- Closes the outer side of a robot's shoulder gearbox, over moving cables.
- Datum: shoulder axis; x forward, y up, z outward from the robot's centre plane, mm.
- Edge seal: foam 8 thick, 8 wide, on a face at z = 225. It follows tangents round circles (x, y, radius): (0, 0, 175), (−124, −237, 16), (−3, −408, 16), (134, −406, 16), (230, −328, 16), (186, −131, 60).
- Posts with M6 threads: (88, 88), (−83, −88), (160, −93) at z = 284; (141, −328) at z = 249.
- Cables and clip reach z = 288 between (0, 0) and (210, −212); the gearbox reaches 265 within 88 of the axis, and elsewhere stays below 251.
- Dust, oil mist, knocks; removed for service.
- 400 a year.

A shell about 600 mm tall with no load suits vacuum-formed ABS: one cheap mould, 4 mm sheet, then trimming and paint. The shell has about 1.4 times the area of its outline, so the sheet draws down to about 3 mm on average, the wall in the model. An injection mould of this size would never pay at 400 a year.

The face lies at z = 260 wherever the gearbox is low. Over the shaft and the cables a lobe rises to 295, whose inside at 292 clears the clip by 4 mm. The raised shape also stiffens the flat sheet. Side walls have 3° of draft, and the lobe slopes at about 31°, so the sheet does not thin too much.

The cover seats on the four posts, not on the foam, so tightening the screws cannot crush the seal. It can crush the ABS: at the usual 10 N m an M6 screw presses over 100 MPa on the 75 mm² under its washer, and ABS yields near 45. These screws get 2 N m, which makes about 22 MPa. Its rim stops at z = 230.7 and squeezes the foam by 29%. At each post a dimple 8 mm deep takes the washer and screw head, 7.6 mm together, below the surface.

The model, in build123d:

```python
"""Right cover."""

from collections import namedtuple
from math import acos, atan2, cos, degrees, dist, radians, sin, tan
from build123d import *

def polar(radius, angle, about=(0, 0)):
    return about[0] + radius * cos(radians(angle)), about[1] + radius * sin(radians(angle))


def heading(a, b):
    return degrees(atan2(b[1] - a[1], b[0] - a[0]))


DRAFT = 1.5
LEAD_IN = 0.5
TAP_DRILL = {3: 2.5, 4: 3.3, 5: 4.2, 6: 5, 8: 6.8, 10: 8.5, 12: 10.2, 16: 14}
MARK_WIDTH, MARK_DEPTH = 1.6, 1.2  # for sync marks, of which this cover has none
JOINT_Z = 225
EGG = [(0, 0, 175), (-124, -237, 16), (-3, -408, 16), (134, -406, 16), (230, -328, 16), (186, -131, 60)]
LOBE, COVER_SEAL, COVER_LOW_Z, COVER_TOP_Z, COVER_WALL, LOBE_SLOPE = [(0, 0, 147), (151, -218, 67)], 8, 260, 295, 3, 21
COVER_RIM_Z = JOINT_Z + COVER_SEAL - 2.3  # seated on its posts, the cover squeezes the foam by 29 %
COVER_SCREWS, DIMPLE, DIMPLE_DEPTH = [(88, 88, COVER_TOP_Z), (-83, -88, COVER_TOP_Z), (160, -93, COVER_TOP_Z), (141, -328, COVER_LOW_Z)], 32, 8
BRAKE_AT = (42, -257)
BRAKE_TURN = 38
BUTTON = 9
BUTTON_PITCH = 15
TROUGH = 24
TROUGH_DEPTH = 4
BUTTONS = [(10 + BUTTON_PITCH * (k - 2.5), 0) for k in range(6)]
Z = Vector(0, 0, 1)
Holes = namedtuple("Holes", "mouths way d depth thread sink ream", defaults=(0, None, False))  # thread: its depth; sink: (diameter, depth)
Bore = namedtuple("Bore", "mouth way steps cored lead", defaults=(0, LEAD_IN))  # steps: (diameter, depth), widest first
Mark = namedtuple("Mark", "start end way depth", defaults=(MARK_DEPTH,))


def handed(side, items):
    """Points or circles of the right side, for either side."""
    return [(side * x, *rest) for x, *rest in items][::side]


def outline(circles, inset=0):
    """The face inside a row of circles joined by tangents."""
    ring = [((x, y), r - inset) for x, y, r in circles]
    if len(ring) == 1:
        return Face(Wire.make_circle(ring[0][1], Plane(origin=ring[0][0])))
    pairs = list(zip(ring, ring[1:] + ring[:1]))
    normals = [heading(a, b) - degrees(acos((r - s) / dist(a, b))) for (a, r), (b, s) in pairs]
    edges = []
    for k, ((a, r), (b, s)) in enumerate(pairs):
        before, after = normals[k - 1], normals[k]
        turn = (after - before) % 360 if r > 0 else -((before - after) % 360)
        if r:
            edges.append(Edge.make_three_point_arc(polar(r, before, a), polar(r, before + turn / 2, a), polar(r, after, a)))
        edges.append(Edge.make_line(polar(r, after, a), polar(s, after, b)))
    return Face(Wire(edges))


def drafted(circles, start, end, edge=0, inset=0, on=Plane.XY, draft=DRAFT, mode=Mode.ADD):
    """A boss or pocket that narrows from start to end; edge rounds it there."""
    far = inset + abs(end - start) * tan(radians(draft))
    solid = Solid.make_loft([on.offset(z) * outline(circles, less).outer_wire() for z, less in ((start, inset), (end, far))], ruled=True)
    if edge:
        solid = solid.fillet(edge, [e for e in solid.edges() if abs(on.to_local_coords(e @ 0.5).Z - end) < 0.01])
    add(solid, mode=mode)


def prism(circles, start, end, inset=0, on=Plane.XY, mode=Mode.ADD):
    extrude(on.offset(start) * outline(circles, inset), end - start, dir=on.z_dir, mode=mode)


def step_leads(bore):
    """The lead-in of each step; narrow ledges and shallow reliefs have none."""
    return [bore.lead * (not z or (wider - d > 4 * bore.lead and depth - z > 4)) for (wider, z), (d, depth) in zip([(0, 0), *bore.steps], bore.steps)]


def hole_section(cut):
    if isinstance(cut, Bore):
        points, z = [(0, -0.01)], 0
        for (d, depth), lead in zip(cut.steps, step_leads(cut)):
            points += [(d / 2 + lead, z or -0.01)] + [(d / 2, z + lead)] * bool(lead) + [(d / 2, depth)]
            z = depth
        return points + [(0, z)]
    r = TAP_DRILL[cut.d] / 2 if cut.thread else cut.d / 2
    mouth = [(cut.sink[0] / 2, 0), (cut.sink[0] / 2, cut.sink[1]), (cut.d / 2, cut.sink[1])] if cut.sink else [(cut.d / 2, 0)]
    return [(0, 0), *mouth, *[(cut.d / 2, cut.thread), (r, cut.thread)] * bool(cut.thread), (r, cut.depth), (0, cut.depth + r * tan(radians(31)))]


def machined(cuts):
    """Bores, holes and sync marks, from a piece's table."""
    for cut in cuts.values():
        if isinstance(cut, Mark):
            ends = [(x, 0, MARK_WIDTH / 2) for x in (0, dist(cut.start, cut.end))]
            prism(ends, -1, cut.depth, on=Plane(cut.start, x_dir=Vector(cut.end) - Vector(cut.start), z_dir=cut.way), mode=Mode.SUBTRACT)
            continue
        tool = Solid.revolve(Face(Wire.make_polygon([(r, 0, z) for r, z in hole_section(cut)])), 360, Axis.Z)
        add([Plane(mouth, z_dir=cut.way).location * tool for mouth in ([cut.mouth] if isinstance(cut, Bore) else cut.mouths)], mode=Mode.SUBTRACT)


def post_tops(side):
    return [(x, y, z - DIMPLE_DEPTH - COVER_WALL) for x, y, z in handed(side, COVER_SCREWS)]


def on_brake_board(z, points):
    return [(*polar(y, BRAKE_TURN + 90, polar(x, BRAKE_TURN, BRAKE_AT)), z) for x, y in points]


def cover_form(side, less, rim=COVER_RIM_Z):
    """The egg cover's outside (less = 0) or inside (less = its wall)."""
    slope = degrees(atan2(LOBE_SLOPE, COVER_TOP_Z - COVER_LOW_Z))
    with BuildPart() as form:
        drafted(handed(side, EGG), rim, COVER_LOW_Z - less, edge=5 - less, inset=less + (rim - COVER_RIM_Z) * tan(radians(3)), draft=3)
        drafted(handed(side, LOBE), COVER_LOW_Z - less, COVER_TOP_Z - less, edge=9 - less, inset=less * tan(radians(45 - slope / 2)) - LOBE_SLOPE, draft=slope)
        for x, y, z in handed(side, COVER_SCREWS):
            drafted([(x, y, DIMPLE / 2 + less / cos(radians(30)))], z, z - DIMPLE_DEPTH - less, edge=2 + less, draft=30, mode=Mode.SUBTRACT)
            fillet(form.edges().filter_by(GeomType.CIRCLE).filter_by(lambda e: dist(e.arc_center, (x, y, z - less)) < 0.01), 4.5 - less)
        if side < 0:
            trough = [(x, y, TROUGH / 2 + less * tan(radians(30))) for x, y, _ in on_brake_board(0, BUTTONS[::5])]
            drafted(trough, COVER_LOW_Z - less, COVER_LOW_Z - TROUGH_DEPTH - less, edge=1 + less, draft=30, mode=Mode.SUBTRACT)
            fillet(form.edges(Select.LAST).group_by(Axis.Z)[-1], 4 - less)
    return form.part


def cover_cuts(side):
    cuts = {"screws": Holes([(x, y, z + COVER_WALL) for x, y, z in post_tops(side)], -Z, 7, COVER_WALL + 1)}
    return cuts if side > 0 else cuts | {"buttons": Holes(on_brake_board(COVER_LOW_Z - TROUGH_DEPTH, BUTTONS), -Z, BUTTON + 2, COVER_WALL + 1)}


side = 1

with BuildPart() as cover:
    add(cover_form(side, 0))
    add(cover_form(side, COVER_WALL), mode=Mode.SUBTRACT)
    machined(cover_cuts(side))

result = cover.part
```
